Each side plate of a belt conveyor has a round opening, 100 mm across, for cleaning out what falls under the belt. The plate is steel, 8 mm thick and flat round the opening, and a moving belt runs close behind it. Design the lid.

It has to come off only with a tool, since it keeps fingers from the belt, and it will be taken off and put back every few weeks for years. It may stand no more than 10 mm proud of the plate, fastenings included, because people walk past. The hall is dry but dusty; no pressure, no liquid. We build 200 a year.

A flat disc over the hole is enough, as there is nothing to seal but dust. I cut it by laser from 3 mm S235 and have it zinc-plated, because paint would chip round screws that are turned every few weeks.

The disc is 140 across and laps the 100 mm opening by 20 all round. Four 5.5 mm holes for M5 screws sit on a 120 circle, the middle of that lap. Each hole keeps 7 mm of metal to the disc's rim, and the thread in the plate keeps as much to the opening. The plate is 8 mm thick, so it takes the threads itself and no loose nuts can fall under the belt.

With low button heads the whole stands about 6 mm proud. The four holes are evenly spaced, so the lid goes back on in any of four positions.

Plain round holes would let the lid off only when all four screws are right out, and loose screws get lost or drop through the opening under the belt. On a guard that is opened this often the screws must stay attached, as ISO 14120 asks too. So each hole is a keyhole: an 11 mm round entry lies on the same 120 circle, 12 mm along from the hole and the same way round on all four, joined to it by a slot 5.5 mm wide. The slot follows the circle, because a straight one would stray 0.3 mm from the screw's path, and the screw has only 0.25 mm of room on each side. The screws are only loosened and stay in the plate, and the lid turns and lifts off over their 9.5 mm heads. The entries lie wholly on the plate, 4.5 mm clear of the opening, and keep as much metal to the disc's rim.

CAD program (build123d, mm):

```python
"""Access cover."""

import math
from collections import namedtuple
from build123d import *

CLEARANCE = {3: 3.4, 4: 4.5, 5: 5.5, 6: 6.6, 8: 9, 10: 11, 12: 13.5, 16: 17.5, 20: 22}
Bolts = namedtuple("Bolts", "size count circle length")
ACCESS_COVER = 140
ACCESS_BOLTS = Bolts(5, 4, 120, 10)
BED = 3
KEYHOLE_ENTRY, KEYHOLE_WAY = 11, 12     # the entry passes a head of 9.5; its way from the hole, along the circle
KEYHOLE_TURN = math.degrees(KEYHOLE_WAY / (ACCESS_BOLTS.circle / 2))


def polar(radius, angle, at=(0, 0)):
    return at[0] + radius * math.cos(math.radians(angle)), at[1] + radius * math.sin(math.radians(angle))


def ring(bolts, at=(0, 0)):
    return [polar(bolts.circle / 2, (k + 0.5) * 360 / bolts.count, at) for k in range(bolts.count)]


with BuildPart() as cover:
    with BuildSketch():
        Circle(ACCESS_COVER / 2)
        for x, y in ring(ACCESS_BOLTS):
            start = math.degrees(math.atan2(y, x))
            end = start + KEYHOLE_TURN
            # The slot follows the circle, so that the lid turns freely on its screws
            SlotArc(Edge.make_circle(ACCESS_BOLTS.circle / 2, start_angle=start, end_angle=end), CLEARANCE[ACCESS_BOLTS.size], mode=Mode.SUBTRACT)
            with Locations(polar(ACCESS_BOLTS.circle / 2, end)):
                Circle(KEYHOLE_ENTRY / 2, mode=Mode.SUBTRACT)
    extrude(amount=BED)

result = cover.part
```
